House a small camera that pitches ±80° on a gimbal. Datum: where the pitch axis (x) meets the roll axis (y); the lens looks along −y.

The pitch motor's rotor, 28 mm across, comes from +x and ends at x 3.6. It takes three M2 × 6 screws on a 14 mm circle, which should enter it by 2.5 to 3 mm; leads pass through its middle. The camera module fills x −21 to −3, y −15 to 6, z −14.4 to 9.6, weighs 22 g and gives off 2 W. It has M2 threads underneath at (−17, −8) and (−7, 2). Its lens head, 8 mm wide and 9 mm high, is centred at x −4, z 0, with its front at y −20, behind a cover glass of 16 × 1 mm. A separate cap closes the left end, where the module goes in.

The gimbal's arm passes behind at y 21. Dry air under a dome. 20 a year.

A light shell keeps the gimbal's load small, so this is PA12 with 1.6 mm walls, printed without a mould.

The shell is 37 mm deep and 32 mm high, from x −28 to 13.5. Its back corners decide whether it can pitch: square ones would swing √(15² + 16²) = 21.9 mm out and hit the arm at 21 mm. Rounded to 8 mm, they swing 18.6 mm. The bump on top then comes nearest to the arm: it swings √(8² + 18.5²) = 20.2 mm, which leaves 0.8 mm.

The right end is solid, with a 28.3 mm bore that centres the rotor and leaves 0.85 mm of wall at the back. The edge round this end stays square, because a 0.6 mm chamfer would thin that wall to 0.25 mm at the rim, too thin to print soundly. A 3.2 mm web takes its three screws, which leaves 2.8 mm of each in the rotor. A 7.6 mm hole in the web passes the leads.

The left end is open for the module, with a hole underneath for the cap's screw. In front, a raised ring seats the cover glass round a 10 mm opening. Five slots in the back, 24 × 1.8 mm, help to cool the module, but can't let out its 2 W: with the air inside 30 K warmer, the draught through their 216 mm² carries about 0.2 W. The rest must pass through the walls. At 10 W/m²K over some 55 cm², cap included, they run about 33 K above the dome's air, and the module runs hotter still. Before the batch is printed, run one camera under a closed dome until its temperature settles, and check that the module stays within its maker's limit.

CAD program (build123d, mm):

```python
"""Camera body."""

import math
from build123d import *

CLEAR = {2: 2.4, 3: 3.4, 4: 4.5, 5: 5.5, 6: 6.6}
PAN_SEAT_D = 4.4  # counterbore for an M2 pan head
G_BELL_D = 28
G_BELL_SKIRT_Z = 6.5
G_LENGTH = 17
G_BELL_CIRCLE = 14
G_BELL_PHASE = 60
BELL_GRIP = 3.2
PITCH_BACK = 20.6
PILOT_PLAY = 0.3
CAMERA_SPLIT = -28
CAMERA_RIGHT = 13.5
CAMERA_FRONT = -22
CAMERA_BACK = 15
CAMERA_H = 32
CAMERA_WALL, CAMERA_FRONT_R, CAMERA_BACK_R = 1.6, 3, 8
VENTS, VENT_X, VENT_PITCH, VENT_W, VENT_L = 5, -13, 4, 1.8, 24  # in the camera's back
LENS_X = -4
LENS_RING_D = 22
LENS_RING_H = 1.5
LENS_GLASS_D = 16
LENS_HOLE = 10
BUMP_X, BUMP_Y, BUMP_D, BUMP_H = -20, 3, 13, 2.5  # on the camera's top
MODULE_SCREWS = [(-17, -8), (-7, 2)]
END_SCREW_X = -24.5
LOW = (Align.CENTER, Align.CENTER, Align.MIN)
HIGH = (Align.CENTER, Align.CENTER, Align.MAX)


def sin(angle):
    return math.sin(math.radians(angle))


def cos(angle):
    return math.cos(math.radians(angle))


def polar(r, angle):
    return r * cos(angle), r * sin(angle)


def circle_of(d, count, phase=0):
    return [polar(d / 2, phase + k * 360 / count) for k in range(count)]


def facing(at, z, x):
    return Plane(origin=at, x_dir=x, z_dir=z).location


G_BELL_HOLES = circle_of(G_BELL_CIRCLE, 3, G_BELL_PHASE)
PITCH_SEAT = facing((PITCH_BACK, 0, 0), (-1, 0, 0), (0, 0, -1))


def bell_openings(deep):
    """What the body gives up at the motor's rotor: a bore that centres it, a hole for the leads, and three screw holes, which are counterbored only if deep exceeds BELL_GRIP; here it doesn't."""
    with BuildPart() as room:
        with Locations((0, 0, G_LENGTH)):
            Cylinder((G_BELL_D + PILOT_PLAY) / 2, G_LENGTH - G_BELL_SKIRT_Z, align=HIGH)
            Cylinder(7.6 / 2, deep, align=LOW)
            with Locations(*G_BELL_HOLES):
                Cylinder(CLEAR[2] / 2, deep, align=LOW)
                if deep > BELL_GRIP:
                    with Locations((0, 0, BELL_GRIP)):
                        Cylinder(PAN_SEAT_D / 2, deep - BELL_GRIP, align=LOW)
    return room.part


def camera_outline(inset=0):
    """The camera's section across the pitch axis."""
    with BuildSketch() as outline:
        with Locations(((CAMERA_FRONT + CAMERA_BACK) / 2, 0)):
            Rectangle(CAMERA_BACK - CAMERA_FRONT - 2 * inset, CAMERA_H - 2 * inset)
        fillet(outline.vertices().group_by(Axis.X)[-1], CAMERA_BACK_R - inset)
        fillet(outline.vertices().group_by(Axis.X)[0], max(CAMERA_FRONT_R - inset, 0.5))
    return outline.sketch


LENS_SEAT = facing((LENS_X, CAMERA_FRONT, 0), (0, -1, 0), (1, 0, 0))
CAMERA_WEB_X = PITCH_BACK - G_LENGTH - BELL_GRIP

with BuildPart() as body:
    extrude(Plane.YZ.offset(CAMERA_SPLIT) * camera_outline(), CAMERA_RIGHT - CAMERA_SPLIT)  # its right end stays square: the wall behind the rotor is too thin for a chamfer
    extrude(Plane.YZ.offset(CAMERA_SPLIT) * camera_outline(CAMERA_WALL), CAMERA_WEB_X - CAMERA_SPLIT, mode=Mode.SUBTRACT)
    add(PITCH_SEAT * bell_openings(BELL_GRIP), mode=Mode.SUBTRACT)
    with Locations(LENS_SEAT):
        Cone(LENS_RING_D / 2, LENS_RING_D / 2 - 1, LENS_RING_H, align=LOW)
        Cylinder(LENS_GLASS_D / 2 + 0.15, LENS_RING_H, align=LOW, mode=Mode.SUBTRACT)
        Cylinder(LENS_HOLE / 2, CAMERA_WALL, align=HIGH, mode=Mode.SUBTRACT)
    with Locations((BUMP_X, BUMP_Y, CAMERA_H / 2 - 0.5)):
        Cone(BUMP_D / 2, BUMP_D / 2 - 1.5, BUMP_H + 0.5, align=LOW)
    with Locations(*[(x, y, -CAMERA_H / 2) for x, y in MODULE_SCREWS + [(END_SCREW_X, 0)]]):
        Cylinder(CLEAR[2] / 2, CAMERA_WALL, align=LOW, mode=Mode.SUBTRACT)
    with BuildSketch(Plane.XZ.offset(-CAMERA_BACK)), Locations((VENT_X, 0)), GridLocations(VENT_PITCH, 0, VENTS, 1):
        SlotOverall(VENT_L, VENT_W, rotation=90)
    extrude(amount=CAMERA_BACK_R, mode=Mode.SUBTRACT)

result = body.part
```
